At each end of the robot a small unit looks out through an opening in the cover: in front a depth camera, behind a block with charging contacts. Both have the same foot, 25 deep and 90 wide, with two M4 threads 36 apart across the robot. I'd like one bracket for both, 600 a year.

The foot must sit 43 above the base plate. The plate has four M5 threads, on 50 along the robot and 144 across, and the unit's threads lie 28.5 outward of that pattern's centre. The base plate has a bowed end, 59 outward of the centre on the middle line and 55 at 82 to either side, and a nose block begins at 45.

When docking, the charger's pins push the unit inward with up to 50 N. The camera must not nod as the robot drives.

One strip of 2.66 mm S235, laser-cut and bent to a hat section, lifts the unit 43 mm and stands on feet wide enough for the 144 mm screw pattern. The bends give the height, so nothing has to be machined.

The strip is 78 mm wide along the robot. The unit's two holes then lie 10.5 mm from its outer edge, and the bracket ends 6 mm short of the nose block.

The two legs stand 104 mm apart, lengthwise, so both the docking push and the jolts of driving load them edgewise. With 50 N at 55 mm above the base they see about 0.5 MPa; the depth of the legs keeps the camera steady.

Hole sizes are plain clearance, 4.5 and 5.5 mm. The bracket is symmetrical across the robot, so the same piece turned round serves the rear.

CAD program (CadQuery, mm):

```python
"""Sensor mount."""

import math
import cadquery as cq

FLOOR = 33
MOUNT_X, MOUNT_T, MOUNT_Z, MOUNT_W, MOUNT_HALF, MOUNT_FOOT, MOUNT_BOLTS = 487, 2.66, 76, 78, 52, 82, (50, 144)
CAMERA_X = 515.5
CAMERA_BOLTS = 36
CLEAR = {3: 3.4, 4: 4.5, 5: 5.5, 6: 6.6, 8: 9, 10: 11, 16: 17.5}
SIDES = (1, -1)  # left and right, or front and rear


def corners(dx, dy, at=(0, 0)):
    """Four points of a rectangular bolt pattern."""
    return [(at[0] + i * dx / 2, at[1] + j * dy / 2) for i in SIDES for j in SIDES]


def circle_of(d, angles, at=(0, 0)):
    """Points on a bolt circle."""
    return [(at[0] + d / 2 * math.cos(math.radians(a)), at[1] + d / 2 * math.sin(math.radians(a))) for a in angles]


def hat(half, foot, height, t):
    """Sharp-cornered outline of a hat section that stands on z = 0."""
    outer, inner = half + t / 2, half - t / 2
    return [
        (-foot, 0), (-foot, t), (-outer, t), (-outer, height), (outer, height), (outer, t),
        (foot, t), (foot, 0), (inner, 0), (inner, height - t), (-inner, height - t), (-inner, 0),
    ]


CAMERA_SCREW_AT = circle_of(CAMERA_BOLTS, (90, 270), (CAMERA_X - MOUNT_X, 0))

mount = (
    cq.Workplane("YZ")
    .polyline(hat(MOUNT_HALF, MOUNT_FOOT, MOUNT_Z - FLOOR, MOUNT_T))
    .close()
    .extrude(MOUNT_W / 2, both=True)
)

# Inside of the bends, then outside
mount = mount.edges("|X").edges("not(<Y or >Y)").edges("not(<Z or >Z)").fillet(MOUNT_T)
mount = mount.edges("|X").edges("not(<Y or >Y)").edges("<Z or >Z").fillet(2 * MOUNT_T)

camera_holes = cq.Workplane("XY").pushPoints(CAMERA_SCREW_AT).circle(CLEAR[4] / 2).extrude(MOUNT_Z)
bolt_holes = cq.Workplane("XY").pushPoints(corners(*MOUNT_BOLTS)).circle(CLEAR[5] / 2).extrude(MOUNT_Z)

result = mount.cut(camera_holes).cut(bolt_holes)
```
